At the end of its tilt, a positioner's cradle lands on a bought polyurethane buffer. This part carries the buffer.

Datum: the corner where a level steel ledge meets the inner face of an upright plate.

- The ledge reaches 59 mm out from the upright; beyond it the floor falls away.
- The buffer is 80 mm across and 53 mm high, with an M12 stud 20 mm long. Its axis is upright, 68 mm out from the upright.
- The buffer's top must stand 73 mm above the ledge.
- Worst landing: 55 kN straight down, spread over the buffer's foot.
- Ledge and upright are weldable structural steel.
- The buffer is replaced now and then, from above. The tilt reducer's case overhangs it and leaves it only 8 mm to rise, so the reducer comes off first.

Yearly need: 600.

The buffer's axis lies 9 mm beyond the ledge, so the block has to overhang and carry the landing in bending. The heights leave 73 − 53 = 20 mm for it, and 20 mm S235 plate fills that without machining.

The block is 82 mm wide, just over the buffer, with a round nose about the stud and a square end against the upright. That gives weld runs on both the ledge and the upright.

55 kN spread over the buffer's foot bends the block at the ledge's edge with about 0.75 kN m. Over 82 × 20²/6 = 5,470 mm³ that is 137 MPa, below the yield of S235.

The M12 thread goes right through, so the whole 20 mm stud engages. It clears the ledge by 3 mm. It is tapped after welding, so that heat and spatter can't spoil it.

The model, in CadQuery:

```python
"""Stop block.

The origin is the stud's axis, at the ledge's top. Y points away from the upright, whose inner face is at Y = -68.
BASE_X and STOP_X are measured from the positioner's middle.
"""

import cadquery as cq

BASE_X = 388  # outer faces of the uprights
UPRIGHT_T = 20
INNER_X = BASE_X - UPRIGHT_T
BUFFER_M = 12
STOP_X = 300
STOP_W = 82
STOP_T = 20


def arch(r, drop):
    """A round top about the origin, on straight sides."""
    return (
        cq.Workplane("XY")
        .moveTo(-r, 0)
        .lineTo(-r, -drop)
        .lineTo(r, -drop)
        .lineTo(r, 0)
        .threePointArc((0, r), (-r, 0))
        .close()
    )


def stop_outline():
    return arch(STOP_W / 2, INNER_X - STOP_X)


result = (
    stop_outline()
    .extrude(STOP_T)
    .cut(cq.Workplane("XY").circle(BUFFER_M / 2).extrude(STOP_T))
)
```
